Vacuum has to pass from a fixed base into a hub that turns endlessly above it. This part stands still on the axis and brings it up. Heights are from the mounting face.

- Base: 12 mm bore from z 13 down to 8.5, open to the vacuum below. Round its mouth lies a recess of 29 mm, floor at z 13. Two M2.5 threads on a 21 mm circle at 135° and 315°.
- O-ring 9.5 x 1.5 mm for the joint with the base.
- Lip seal in the hub, for an 8 mm shaft, from z 22.2 to 26.2.
- Hub bore above the seal: 9 mm, ending at z 29.5.
- A clamp ring with a 16 mm bore turns above, its underside at z 15.5.
- 350 rpm, up to 1 bar of pressure difference, free passage of at least 3 mm.
- The seal is lowered over it from above, and replaced when worn; this part should outlast it.
- 150 a year.

Seals wear and are replaced; the track they run on should not wear. So the stem is 420 stainless, turned, then hardened, and its 8 mm nose is plunge-ground without lead, because a spiral would pump air past the lip. At 350 rpm the lip runs at only 0.15 m/s.

The nose ends at z 28.5, 1 mm short of the hub's bore end, and tapers over its last 1.5 mm so that the seal slides on without cutting its lip. A 4 mm bore leaves 2 mm of wall.

Below, a spigot of 11.94 mm centres the stem in the base and carries the O-ring in a groove that leaves 1.15 mm to the bore's wall, which squeezes the 1.5 mm cord by nearly a quarter. Air presses the stem onto its seat with 6 N, so two countersunk screws are enough. The flange is 2 mm thick, which keeps it and the flush screw heads 0.5 mm below the turning clamp ring.

CAD program (OpenSCAD, mm):

```openscad
// Vacuum stem. Brings the vacuum up into the hub; the lip seal runs on its hardened and ground nose

$fn = 96;
eps = 0.01;

EDGE = 0.3;
CLEAR = 2.9;  // M2.5
SUNK = 5.6;  // heads of ISO 10642
PILOT_PLAY = 0.06;
SPIGOT_D = 12;
GROOVE_W = 2;
GROOVE_DEEP = 1.15;
GROOVE_LAND = 0.8;
STEM_D = 8;
STEM_BORE = 4;
STEM_Z = 13;
STEM_TOP = 28.5;
STEM_SPIGOT_LONG = 4;
STEM_FLANGE_D = 28;
STEM_FLANGE_T = 2;
STEM_PCD = 21;

STEM_HOLES = [135, 315];  // angles on the pitch circle
STEM_SPIGOT_R = (SPIGOT_D - PILOT_PLAY) / 2;
GROOVE_R = SPIGOT_D / 2 - GROOVE_DEEP;
STEM_FOOT = STEM_Z - STEM_SPIGOT_LONG;
STEM_GROOVE_Z = STEM_Z - GROOVE_LAND - GROOVE_W;
STEM_UPPER = [
    [STEM_BORE / 2, STEM_TOP],
    [STEM_D / 2 - 0.6, STEM_TOP],
    [STEM_D / 2, STEM_TOP - 1.5],
    [STEM_D / 2, STEM_Z + STEM_FLANGE_T, 1],
    [STEM_FLANGE_D / 2, STEM_Z + STEM_FLANGE_T, EDGE]
];
STEM_UNDER = [
    [STEM_FLANGE_D / 2, STEM_Z, EDGE],
    [STEM_SPIGOT_R, STEM_Z],
    [STEM_SPIGOT_R, STEM_FOOT, EDGE],
    [STEM_BORE / 2, STEM_FOOT]
];

function xy(p) = [p[0], p[1]];

// The point at a distance from p on the way to q.
function toward(p, q, distance) = xy(p) + (xy(q) - xy(p)) * distance / norm(xy(q) - xy(p));

// The corners of a profile, with those that carry a third number broken by so much.
function chamfered(points) = let (n = len(points)) [
    for (k = [0 : n - 1])
        let (p = points[k])
        each len(p) == 2
            ? [p]
            : [toward(p, points[(k + n - 1) % n], p[2]),
               toward(p, points[(k + 1) % n], p[2])]
];

// A hole down into a face at z = 0, with a 90 degree mouth of that diameter.
module drill(d, deep, mouth) {
    translate([0, 0, -deep - eps])
        cylinder(d = d, h = deep + 2 * eps);
    sink = (mouth - d) / 2;
    translate([0, 0, -sink])
        cylinder(r1 = d / 2, r2 = mouth / 2 + eps, h = sink + eps);
}

// The groove for an O-ring on a spigot.
module ring_groove(z) {
    rotate_extrude()
        translate([GROOVE_R, z])
            square([SPIGOT_D - GROOVE_R, GROOVE_W]);
}

module stem() {
    difference() {
        rotate_extrude()
            polygon(chamfered(concat(STEM_UPPER, STEM_UNDER)));
        ring_groove(STEM_GROOVE_Z);
        for (angle = STEM_HOLES)
            rotate([0, 0, angle])
                translate([STEM_PCD / 2, 0, STEM_Z + STEM_FLANGE_T])
                    drill(CLEAR, STEM_FLANGE_T, SUNK);
    }
}

stem();
```
